The left half of a robot's chest stands on a column and carries an arm. Zero is the middle of the shoulder axis; x is to the left, y forward, z up.

- Column: 60 mm tube at x = 100, top at z = -91, to be gripped over 100 mm. A separate clamp takes its outer half with ten M3 x 25 bolts at y = ±38.
- Shoulder: a 40 mm square spigot on the axis from x = 40 to 74, with a 48 mm collar, 4 mm thick, at its inner end. A cap closes over it from above, held by two 4.2 mm tapping screws at x = 58, y = ±33.
- Right half: meets at x = 0, two M3 x 25 bolts at y = ±22, z = 27.
- Neck block: on the back at y = -47, two 4.2 mm tapping screws.
- Neck plate: on top of the barrel, one 4.2 mm tapping screw at x = 12.5, pointing at the axis from 63° above the front. The neck's lead goes up through a 12 mm hole at x = 0, y = 0, shared by both halves.
- Chest cover: on the front at y = 47, two 2.9 mm tapping screws at x = 44, z = -60 and -30.
- Circuit board: 68 x 62 mm, shared by both halves, reached from the front.

Three leads run from the board to the arm, two through the spigot and one out at the back. A stalled shoulder twists the spigot with 22.4 N m. Print beds are 250 mm. 20 a year.

The part is a barrel of 47 mm radius along the shoulder axis, squared off below it and grown together with a flared socket for the column. It is 239 mm tall, so it prints in one piece on the bed, upright on the socket's mouth. PETG filament printing fits 20 a year.

The barrel is cut away above the axis from x = 39.5 outward. The square spigot then lies in an open seat, where its flats take the 22.4 N m and the collar's groove stops it from pulling out. The cap can be lifted to change a shoulder.

The socket ends 0.5 mm short of the column's middle. That leaves a gap for the bolts to close, so they squeeze the tube. Hexagon pockets hold the nuts of these and of the two centre bolts, so one person can tighten them.

A chest room 37 mm wide in this half, open to the front, holds half of the board on two posts. A sloping passage joins it to the space over the column, where the third arm lead goes out through a hole in the back.

The model, in CadQuery:

```python
"""Left torso half. Here x points to the right: the right half is drawn first and then mirrored, so this part lies at negative x."""

import math
import cadquery as cq

X, Y, Z = (1, 0, 0), (0, 1, 0), (0, 0, 1)
BOTH = (1, -1)
FAR = 400  # beyond any piece


def site(x, y, z, out=Z, along=None):
    """Where a screw, bearing or servo sits: its own z points along out, its own x along along."""
    return cq.Plane(origin=(x, y, z), xDir=along, normal=out)


def polar(radius, angle):
    return radius * math.cos(math.radians(angle)), radius * math.sin(math.radians(angle))


PUSH = 0.1  # a side, round servos and spigots
RUN = 0.5  # room round the spigot's collar
SHELL_SCREW = {"length": 13, "pilot": 2.3}  # TAPPING 2.9x13
FRAME_SCREW = {"length": 19, "pilot": 3.3}  # TAPPING 4.2x19
BLOCK_SCREW = {"length": 50, "pilot": 3.3}  # TAPPING 4.2x50
SMALL_SCREW = {"length": 6.5, "pilot": 1.7}  # TAPPING 2.2x6.5
CLAMP_BOLT = {"clear": 3.4}  # ISO4762 M3x25
SHELL_GRIP = 4
FRAME_GRIP = 7
CLAMP_GRIP = 20
BLOCK_GRIP = 36
CLAMP_NUT = {"flats": 5.5}  # ISO10511 M3
BUSH_D = 7
BOARD_T = 1.6
BUS_BOARD_HOLES = [(x, y) for x in (-30, 30) for y in (-27, 27)]
PAD_H = 5
PLATE_T = 8
DECK = PAD_H + PLATE_T
COLUMN_D = 60
COLUMN_L = 688
COLUMN_X = 100
SHOULDER_Z = 792
TORSO_R, GIRDLE_X, CAP_X, CLAMP_GAP = 47, 74, 40, 1
MOUTH_Z, SOCKET_TOP = -192, -58
COLUMN_TOP = DECK + COLUMN_L - SHOULDER_Z
SOCKET_ROWS = [(MOUTH_Z, 62, 138, 25), (-150, 49, 137, 28), (-108, 25, 135, 31), (-80, 0, 133, 33), (-68, -28, 132, 33), (-61, -30, 128, 30), (SOCKET_TOP, -30, 122, 26)]  # z, inner x, outer x, half of the flats
CLAMP_SITES = [site(COLUMN_X + CLAMP_GRIP / 2, 38 * s, MOUTH_Z + 10 + 25 * k, X) for s in BOTH for k in range(5)]
SPINE_SITES = [site(CLAMP_GRIP / 2, 22 * s, 27, X) for s in BOTH]
CAP_SITES = [site(58, 33 * s, FRAME_GRIP + CLAMP_GAP) for s in BOTH]
STUB, STUB_COLLAR, STUB_COLLAR_T, STUB_BORE = 40, 48, 4, 28  # square spigot of the shoulder housing
CHEST_X, CHEST_BACK, CHEST_Z = 37, -38, (-68, 2)  # room of the bus board
CHEST_SITES = [site(44, TORSO_R + SHELL_GRIP, z, Y) for z in (-60, -30)]
BUS_BOARD_SITE = site(0, CHEST_BACK + 5, -33, Y, (-1, 0, 0))
LOOP_BUSH = site(COLUMN_X - 7, 1 - TORSO_R, -73, (0, -1, 0))
NECK_HOLE, NECK_HOLE_D = site(0, 0, 0), 12
BLOCK_SITES = [site(43, -TORSO_R - BLOCK_GRIP, z, (0, -1, 0)) for z in (-40, -25)]
TOE_ANGLE = 63  # a screw through the toe of each neck plate
TOE_SITE = site(12.5, *polar(TORSO_R + FRAME_GRIP, TOE_ANGLE), (0, *polar(1, TOE_ANGLE)))


def span(half):
    return -half, half


def block(xs, ys, zs):
    """A box between two x, two y and two z."""
    return cq.Workplane(origin=(xs[0], ys[0], zs[0])).box(xs[1] - xs[0], ys[1] - ys[0], zs[1] - zs[0], centered=False)


def rod(d, zs, on):
    """A cylinder between two z, on each site."""
    rods = cq.Workplane()
    for s in on:
        rods.add(cq.Workplane(s).workplane(offset=zs[0]).circle(d / 2).extrude(zs[1] - zs[0]))
    return rods


def pilot_holes(screw, sites):
    return rod(screw["pilot"], (-screw["length"] - 0.8, 0), sites)


def bolt_holes(bolt, nut, sites, grip, above=60):
    """Holes for through bolts, each with a hexagon pocket that holds its nut."""
    holes = rod(bolt["clear"], (-grip, 0), sites)
    for s in sites:
        pocket = cq.Plane(s.origin - s.zDir * grip, s.xDir, s.zDir * -1)
        holes.add(cq.Workplane(pocket).polygon(6, 2 * (nut["flats"] + 0.3) / math.sqrt(3)).extrude(above))
    return holes


def socket_blank():
    """The flared, eight-sided socket round the right column, before it is parted."""
    rings = []
    for z, inner, outer, flat in SOCKET_ROWS:
        deep = TORSO_R - 0.2 if z < -65 else flat + 14
        side = [(outer, flat), (outer - 26, deep), (inner + 26, deep), (inner, flat)]
        points = side + [(x, -y) for x, y in reversed(side)]
        ring = cq.Wire.makePolygon([cq.Vector(x, y, z) for x, y in points], close=True)
        rings.append(ring.fillet2D(18, ring.Vertices()))
    return cq.Workplane(obj=cq.Solid.makeLoft(rings, True).clean()).edges("<Z").chamfer(2.5)


def column_bore():
    return (
        cq.Workplane("XZ", origin=(COLUMN_X, 0, 0))
        .polyline([
            (0, MOUTH_Z),
            (COLUMN_D / 2 + 1, MOUTH_Z),
            (COLUMN_D / 2, MOUTH_Z + 1),
            (COLUMN_D / 2, COLUMN_TOP),
            (COLUMN_D / 2 - 3, COLUMN_TOP),
            (COLUMN_D / 2 - 10, SOCKET_TOP - 6),
            (0, SOCKET_TOP - 6),
        ])
        .close()
        .revolve(360, (0, 0, 0), (0, 1, 0))
    )


def stub_seat():
    """The square seat of a shoulder housing's spigot, and the groove for its collar."""
    seat = (
        cq.Workplane("YZ", origin=(CAP_X, 0, 0))
        .rect(STUB + 2 * PUSH, STUB)
        .extrude(GIRDLE_X - CAP_X)
        .edges("|X")
        .fillet(4)
    )
    groove = block((CAP_X - RUN, CAP_X + STUB_COLLAR_T + PUSH), span(STUB_COLLAR / 2 + RUN), span(STUB_COLLAR / 2 + RUN))
    return seat.union(groove)


def torso_blank():
    cable_way = (
        cq.Workplane("XZ")
        .polyline([(COLUMN_X, COLUMN_TOP + 2), (COLUMN_X, -64), (70, -64), (45, -40), (30, -40), (30, -66), (55, COLUMN_TOP + 2)])
        .close()
        .extrude(17, both=True)
    )
    board = cq.Location(BUS_BOARD_SITE)
    places = [(board * cq.Location((x, y, BOARD_T))).toTuple()[0] for x, y in BUS_BOARD_HOLES]
    posts = [site(*p, Y) for p in places if p[0] > 0]
    return (
        cq.Workplane("YZ")
        .moveTo(TORSO_R, 0)
        .threePointArc((0, TORSO_R), (-TORSO_R, 0))
        .lineTo(-TORSO_R, CHEST_Z[0] - 3)
        .lineTo(TORSO_R, CHEST_Z[0] - 3)
        .close()
        .extrude(GIRDLE_X)
        .faces(">X")
        .edges("not <Z")
        .fillet(8)
        .cut(block((CAP_X - RUN, FAR), span(FAR), (0, FAR)))
        .union(socket_blank())
        .intersect(block((0, COLUMN_X - CLAMP_GAP / 2), span(FAR), span(FAR)))
        .cut(column_bore())
        .cut(bolt_holes(CLAMP_BOLT, CLAMP_NUT, CLAMP_SITES, CLAMP_GRIP, COLUMN_X))
        .cut(stub_seat())
        .cut(block((0, CHEST_X), (CHEST_BACK, FAR), CHEST_Z))
        .cut(rod(STUB_BORE + 10, (0, CAP_X), [site(0, 0, 0, X)]))
        .cut(cable_way)
        .cut(rod(BUSH_D, (-35, 2), [LOOP_BUSH]))
        .cut(rod(NECK_HOLE_D, (0, FAR), [NECK_HOLE]))
        .union(rod(6, (-8, -BOARD_T), posts))
        .cut(pilot_holes(SMALL_SCREW, posts))
        .cut(pilot_holes(FRAME_SCREW, CAP_SITES + [TOE_SITE]))
        .cut(pilot_holes(BLOCK_SCREW, BLOCK_SITES))
        .cut(pilot_holes(SHELL_SCREW, CHEST_SITES))
    )


blank = torso_blank().mirror("YZ")

result = blank.cut(bolt_holes(CLAMP_BOLT, CLAMP_NUT, SPINE_SITES, CLAMP_GRIP, 30))
```
